Seven tilt positions, 10° apart from -20° to 40°, are needed for the head of a rotary evaporator. This part turns with the head's journal, and a sprung catch on the column locks it. Radii are from the tilt axis.

- Journal end: 43.84 mm across with a 20 mm bore for the motor cable, and four 5.3 mm screw holes on a 32 mm circle. With the head at 0° they stand at 45° to the line from the axis to the catch's tooth.
- A thrust washer, 50 x 62 mm, runs on the front face.
- The catch's tooth points at the axis. Seen from the front, it stands to the right of the axis, and the head turns clockwise toward 40°. It is 4.4 mm wide at 44 mm radius and narrows by 6° on each flank to its tip at 40.5 mm. It withdraws by 5 mm.
- The catch's body starts at 49.5 mm radius.
- No play when locked. The range must end at the outer positions even with the catch held back.
- Worst moment, estimated with the evaporating flask off and the receiver full: 4 N·m.
- Make 3,000 a year, for use in a fume hood.

A flat plate can do all of this, so it is laser-cut from 3 mm C45, hardened against wear from the tooth, and zinc-plated.

The seven notches have the tooth's own 6° flanks. They are 4.5 mm deep and the tooth enters 3.5 mm, so 1 mm stays free under its tip. The tooth therefore seats on its flanks and leaves no play.

The moment puts 4,000 / 42 = 95 N on a flank. The land between two notches is 3.4 mm wide at its root, and the force acts 2.8 mm above: 95 x 2.8 / (3 x 3.4² / 6) = 46 MPa, which is low for this steel.

A horn beside each outer notch rises to 48 mm radius, and 48.7 mm at its far corner. The withdrawn tip stands at 45.5 mm, so it clears the 44 mm rim but still meets the horn by 2.5 mm. The horns stay inside the catch's body.

The middle is a 62 mm disc, which covers the whole thrust washer. Its 20 mm bore continues the cable's way through the journal.

The part in FreeCAD (millimetres):

```python
"""Tilt sector, seen from the front: z = 0 is its back face, and x runs from the tilt axis to the catch's tooth with the head at 0°."""

from math import cos, radians, sin, tan

import FreeCAD as App
import Part
from FreeCAD import Vector

Z = Vector(0, 0, 1)


def polar(r, angle):
    return Vector(r * cos(radians(angle)), r * sin(radians(angle)), 0)


def slope(length, angle):
    return length * tan(radians(angle))


TILT = (-20, 40)
TILT_STEP = 10
JOURNAL_BORE = 20
BUSH_D = 50
SECTOR_R = 44
STEEL_T = 3
TOOTH_W, TOOTH_ANGLE = 4.4, 6  # the catch's tooth wedges in its notch
JOURNAL_SCREWS = [polar(16, a) for a in (45, 135, 225, 315)]


def upright(shape):
    return [e for e in shape.Edges if e.BoundBox.ZLength > STEEL_T / 2]


def tooth(depth, root):
    """The solid wedge that reaches so deep into the sector, with the corners of its tip rounded."""
    tip = SECTOR_R - depth
    flank = [(root, TOOTH_W / 2), (SECTOR_R, TOOTH_W / 2), (tip, TOOTH_W / 2 - slope(depth, TOOTH_ANGLE))]
    points = [Vector(x, y, 0) for x, y in flank + [(x, -y) for x, y in reversed(flank)]]
    wedge = Part.Face(Part.makePolygon(points + points[:1])).extrude(Vector(0, 0, STEEL_T))
    return wedge.makeFillet(0.6, [e for e in upright(wedge) if e.CenterOfMass.x < tip + 0.1])


bush = Part.makeCylinder(BUSH_D / 2 + 6, STEEL_T)
start, end = TILT[0] - 10, TILT[1] + 10
fan = Part.makeCylinder(SECTOR_R, STEEL_T, Vector(0, 0, 0), Z, end - start)
fan.rotate(Vector(0, 0, 0), Z, start)

horns = []
for angle, side in zip(TILT, (-1, 1)):  # horns that end the range
    y0, y1 = sorted((side * TOOTH_W / 2, side * 9))
    horn = Part.makeBox(SECTOR_R + 4 - 20, y1 - y0, STEEL_T, Vector(20, y0, 0))
    horn = horn.makeFillet(1, upright(horn))
    horns.append(horn.rotated(Vector(0, 0, 0), Z, angle))

sector = bush.multiFuse([fan] + horns).removeSplitter()

notch = tooth(4.5, SECTOR_R + 6)
for angle in range(TILT[0], TILT[1] + 1, TILT_STEP):
    sector = sector.cut(notch.rotated(Vector(0, 0, 0), Z, angle))

sector = sector.cut(Part.makeCylinder(JOURNAL_BORE / 2, STEEL_T))
for point in JOURNAL_SCREWS:
    sector = sector.cut(Part.makeCylinder(5.3 / 2, STEEL_T, point))

result = sector.removeSplitter()
Part.show(result)
```
